This is the running band of a large ring that carries half a reinforcing cage on grooved rollers. Radii count from the ring's axis, widths from its middle plane.
- It sits round a web 30 mm thick and 1,660 mm across, centred on the middle plane.
- Two lower rollers carry it, with up to 22 kN on each. Their axes lie at a radius of 915 mm and their treads are 130 mm across.
- The roller groove is 53 mm wide at the tread, with 2.5 mm fillets. Its flanges open outward by 2 mm a side over 15 mm of height.
- Cage drag pushes the ring sideways against the flanges with 8.8 kN.
- A brush 32 mm wide takes welding current off the tread.
- The ring turns at up to 3.64 r/min, two shifts a day, among scale and spatter.
- 120 are needed a year.

All the weight on the ring passes through two short lines of contact, so the tread must be wide, round and true. The tyre is S355 flat bar, rolled and welded into a ring, welded to the web, stress relieved with it, and only then turned on tread and flanks in one setting. Turned before, the tread would be pulled out of round by the weld to the web.

It is 1,700 mm across, which meets the rollers at their radius. The flat of the tread is 46 mm wide. At 22 kN the contact pressure is 0.418 × √(22,000 × 210,000 / (46 × 60.4)) = 540 MPa. The tyre isn't hardened, so its wear is still to be tested.

The flanks slope like the roller's flanges, 7.6°, with 1.5 mm of play a side. Drag then bears along a line of the flank instead of on an edge. The tread's corners are bevelled 2 mm; left square, they would ride up the groove's fillets.

At its bore the tyre is 55.3 mm wide. It overhangs the web by 12.7 mm on each side, which makes room for a fillet weld.

CAD program (OpenSCAD, mm):

```openscad
// Tyre. The running band, turned true after welding.

$fn = 720;

WEB_R = 830;
TYRE_R = 850;
TYRE_W = 50;
TYRE_CHAMFER = 2;
TREAD_D = 130;
ROLLER_D = 160;
GROOVE_FLARE = 2;
FLANK_SLOPE = 2 * GROOVE_FLARE / (ROLLER_D - TREAD_D);

// The corners of an outline that is symmetric about X.
function mirrored(half) = concat(
    [for (p = half) [p.x, -p.y]],
    [for (i = [len(half) - 1 : -1 : 0]) half[i]]
);

// A round body from its (radius, height) outline.
module turned(outline) {
    rotate_extrude()
        polygon(outline);
}

// The point of the tyre's flank at that radius; it lies along the rollers' flanges.
function tyre_flank(radius) = [radius, TYRE_W / 2 + (TYRE_R - radius) * FLANK_SLOPE];

turned(mirrored([
    tyre_flank(WEB_R),
    tyre_flank(TYRE_R - TYRE_CHAMFER),
    [TYRE_R, TYRE_W / 2 - TYRE_CHAMFER]
]));
```
